Three tubes and a temperature probe leave a heated vacuum chamber through its rear wall, each by a threaded stub, which makes 8,000 a year. The wall is stainless steel, 2.5 mm thick, with holes of 16.2, and has to stay flush inside; from the rear, a fitting with a parallel G 1/4 thread, 12 long under its shoulder, is screwed in and seals on a flat copper ring of 14 × 18 × 1.5. Insulation leaves a space 23 across round the stub, the wall reaches 250 °C, the chamber goes down to 0.67 mbar with water and alcohol vapour in it, and air presses each stub inward with 0.101 × 206 = 21 N.

A wall of 2.5 holds less than two turns of G 1/4, so the thread needs a body of its own. This one is turned from 304 bar, which welds to the stainless wall and stands the vapour, and is passivated with the vessel.

A spigot of 16, as long as the wall is thick, fills the hole and ends flush inside. The collar behind it is 20 across: it rests on the wall, takes the air's 21 N and stays inside the 23 that the insulation leaves. Its flat end carries the copper ring; inside a chamfer of 0.5 the face is still 19 across, for a ring of 18.

The collar is 14 long. Less the ring, the fitting goes in by 10.5, so its thread ends 3.5 short of the wall's outer face, away from the weld, where heat may distort the thread. The thread is tapped right through, which leaves no blind end to hold vapour.

The model, in CadQuery:

```python
"""Wall stub."""

import cadquery as cq

EDGE = 0.5
WALL = 2.5
PIPE_D = 13.157
STUB_D, STUB_SPIGOT, STUB_L = 20, 16, 14

# G 1/4 through, with a face for a copper ring
stub = (
    cq.Workplane("XY")
    .circle(STUB_D / 2)
    .extrude(STUB_L)
    .faces("<Z")
    .workplane()
    .circle(STUB_SPIGOT / 2)
    .extrude(WALL)
    .faces(">Z")
    .workplane()
    .hole(PIPE_D)
    .faces(">Z")
    .edges()
    .chamfer(EDGE)
)

result = stub
```
